Four board cameras look out from the top of a robot's mast, 90° apart, to give a view all round. You are designing the body that holds them.

Each board is 54 mm wide and 50 mm high, with four holes on 46 x 42 mm for 2.2 mm thread-forming screws. All four lens axes must lie at one height.

The body stands on a nylon cap 25.4 mm square. The datum is the middle of that cap's top. Two lugs rise from it, 6 mm (x) by 9.6 mm (y) and 3 mm high, at x = ±9.5, to stop the body from turning. One M6 screw on the axis, put in from above with a washer, holds it down. The cameras weigh about 28 g each. Somebody may push the head with 29 N, some 40 mm above the datum. Keep it light, since it sits at the end of a boom. Indoors, two a year.

Four equal faces, screw bosses and pockets in one light piece suit powder printing, and two a year pay for no tooling. The material is PA12.

The core is an open-topped box, 57 mm square and 56 mm high, with 2.5 mm walls. The open top lets the M6 screw and its key in. Bosses stand 2.5 mm out of each wall and carry the boards 31 mm from the axis, with 1.7 mm pilots for the camera screws. Corner posts reach out to 63 mm square. Each board sits between two of them with 0.5 mm at each side. Every wall has a 30 x 26 mm window.

The floor is 3 mm thick and rises to 6.5 mm round the screw, because the lugs' pockets are cut into it from below with 0.25 mm of play. A 29 N push at 40 mm gives 1.2 N m. Over half the cap's width, 12.7 mm, that adds about 90 N to the screw, which the thickened floor spreads.

CAD program (CadQuery, mm):

```python
"""Head core."""

import cadquery as cq

ON_BASE = (True, True, False)
CLEAR = {3: 3.4, 4: 4.5, 5: 5.5, 6: 6.6}  # clearance holes
BEAM = 25.4
TONGUE_PLAY = 0.25
CAP_LUG = (6, 9.6, 3)
CAP_LUG_PITCH = 19
CORE, CORE_H, CORE_BODY, CORE_WALL, CORE_FLOOR, CORE_BOSS_H, CORE_WINDOW = 63, 56, 57, 2.5, 3, 6.5, (30, 26)
CAMERA_BOARD_R = 31
CAMERA_BOARD_Z = 29.5
CAMERA_BOARD_HOLES, CAMERA_PILOT = (46, 42), 1.7

HEAD_FACES = [
    cq.Plane(origin=(CAMERA_BOARD_R * x, CAMERA_BOARD_R * y, CAMERA_BOARD_Z), xDir=(-y, x, 0), normal=(x, y, 0))
    for x, y in ((-1, 0), (0, -1), (1, 0), (0, 1))
]  # the middles of the boards' backs: z outward, y up

lug_x, lug_y, lug_z = [size + 2 * TONGUE_PLAY for size in CAP_LUG]
inside = CORE_BODY - 2 * CORE_WALL

part = (
    cq.Workplane("XY")
    .box(CORE_BODY, CORE_BODY, CORE_H, centered=ON_BASE)
    .union(cq.Workplane("XY").box(CORE, CORE, CORE_FLOOR, centered=ON_BASE))
    .union(cq.Workplane("XY").rarray(CORE - 4, CORE - 4, 2, 2).rect(4, 4).extrude(CORE_H))
    .cut(cq.Workplane("XY", origin=(0, 0, CORE_FLOOR)).box(inside, inside, CORE_H, centered=ON_BASE))
    .union(cq.Workplane("XY").box(BEAM + 6, CAP_LUG[1] + 6, CORE_BOSS_H, centered=ON_BASE))
    .cut(cq.Workplane("XY").rarray(CAP_LUG_PITCH, 1, 2, 1).rect(lug_x, lug_y).extrude(lug_z))
    .cut(cq.Workplane("XY").circle(CLEAR[6] / 2).extrude(CORE_H))
)

for face in HEAD_FACES:
    board = cq.Workplane(face)
    holes = board.rarray(*CAMERA_BOARD_HOLES, 2, 2)
    part = (
        part.cut(board.rect(*CORE_WINDOW).extrude(-8))
        .union(holes.circle(2.8).extrude(-(CAMERA_BOARD_R - CORE_BODY / 2)))
        .cut(cq.Workplane(face).rarray(*CAMERA_BOARD_HOLES, 2, 2).circle(CAMERA_PILOT / 2).extrude(-6))
    )

result = part
```
